A welded sheet cover keeps spatter off a small drive. This piece closes it above and in front. Datum: the drive's swing axis in the base plate's face; x across, y up, depth forward.

- Base plate: M3 threads at (−41, 37) and (31, 37); its top edge is at y 43.
- Inside: a gear case up to y 26 and x 28, 21 mm deep. A motor, 42 mm in diameter at (−22.7, −15), reaches depth 76, and its leads loop to 81.
- Left: a flat wall, to be welded on, with its outer face at x −46.
- Right: a stepped wall, to be welded on. Its outer face is at x 36 up to depth 40.2, and at x 4 beyond.
- Below: a floor whose lip laps over the front up to y −23.5. Two 2.9 mm tapping screws hold it at x −35 and −7, y −30.
- Hot spatter; the cover comes off for service.
- 300 a year.

Spatter and welding both point to steel: 1.21 mm DC01, cut by laser, bent twice, and powder coated once the cover is welded.

One strip, 82 mm wide, makes three faces. A 14.5 mm flange lies on the base plate and has two 3.8 mm holes, loose enough for M3 screws after welding and coating. The top wall runs forward at y 28.5, just over 1 mm above the gear case. The front wall comes down at depth 84, beyond the motor's lead loops, and ends at y −36, a little short of the floor.

The right side is cut back to x 4 beyond depth 40.2, so the edge follows the stepped wall and can be welded along it. The notch's corners are rounded to match that wall's bends.

Two 2.2 mm pilot holes in the front take the tapping screws of the floor's lip, so that joint needs no nuts. The inside bend radii equal the sheet's thickness.

CAD program (build123d, mm):

```python
"""Cover top. Upper flange, top and front of the weaver's cover."""

import math
from build123d import *

X = Vector(1, 0, 0)
Z = Vector(0, 0, 1)
SIDES = (-1, 1)
DRILL_POINT = 140
WEAVER_Y = (-53, 43)
COVER_X, COVER_STEP_X, COVER_Y, COVER_DEEP, COVER_T = (-46, 36), 4, (-38.5, 28.5), 84, 1.21
COVER_SCREWS = [(x, y) for x in (-41, 31) for y in (-47, 37)]
LIP_PILOT = 2.2
LIP_SCREWS = [((COVER_X[0] + COVER_STEP_X) / 2 + s * 14, -30) for s in SIDES]
POST_L = 18
COVER_HOLE = 3.8
WCASE_H = 21
COVER_SHALLOW = WCASE_H + POST_L + COVER_T


def on(point, axis, x=None):
    """A place at point whose z runs along axis."""
    return Plane(point, x_dir=x, z_dir=axis).location


def level(spots, z):
    return [(x, y, z) for x, y in spots]


def hole(spots, out, *wall):
    """Cuts holes whose wall runs through (diameter, depth) points."""
    points = [(0, 0, 0)] + [(d / 2, 0, -depth) for d, depth in wall] + ([(0, 0, -wall[-1][1])] if wall[-1][0] else [])
    tool = Solid.revolve(Face(Wire.make_polygon(points)), 360, Axis.Z)
    add([on(spot, out) * tool for spot in spots], mode=Mode.SUBTRACT)


def point_of(d):
    return d / 2 / math.tan(math.radians(DRILL_POINT / 2))


def drilled(spots, out, d, depth, blind=False):
    hole(spots, out, (d, 0), (d, depth), *([(0, depth + point_of(d))] if blind else []))


def folded(line, thickness, plane):
    """The section of bent sheet along its middle line, with inside radii of one thickness."""
    with BuildSketch(plane) as sketch:
        with BuildLine():
            FilletPolyline(*line, radius=1.5 * thickness)
        trace(line_width=thickness)
    return sketch.sketch


WALL_Y, WALL_Z = (COVER_Y[0] + COVER_T / 2, COVER_Y[1] - COVER_T / 2), (COVER_T / 2, COVER_DEEP - COVER_T / 2)
TOP_LINE = [(WEAVER_Y[1], WALL_Z[0]), (WALL_Y[1], WALL_Z[0]), (WALL_Y[1], WALL_Z[1]), (COVER_Y[0] + 2 * COVER_T, WALL_Z[1])]


def cover_notch(start, plane=Plane.XY):
    """What the step takes from a wall, in (x, depth); the step's face lies at the depth start."""
    far, low = 3 * COVER_DEEP, start - 3 * COVER_T
    with BuildSketch(plane) as notch:
        with BuildLine():
            Polyline((COVER_STEP_X, far), (COVER_STEP_X, start), (COVER_X[1], start), (COVER_X[1], low), (far, low), (far, far), close=True)
        make_face()
        for x, radius in ((COVER_STEP_X, COVER_T), (COVER_X[1], 2 * COVER_T)):
            fillet(notch.vertices().sort_by_distance((x, start, 0))[0], radius)
    return notch.sketch


line = TOP_LINE
lip_hole = LIP_PILOT

with BuildPart() as p:
    extrude(folded(line, COVER_T, Plane.YZ.offset(COVER_X[0])), COVER_X[1] - COVER_X[0], dir=X)
    extrude(cover_notch(COVER_SHALLOW, Plane.XZ), COVER_DEEP, both=True, mode=Mode.SUBTRACT)
    drilled(level([(x, y) for x, y in COVER_SCREWS if y * line[0][0] > 0], COVER_T), Z, COVER_HOLE, COVER_T)
    drilled(level(LIP_SCREWS, line[-1][1] + COVER_T / 2), Z, lip_hole, COVER_T)

result = p.part
```
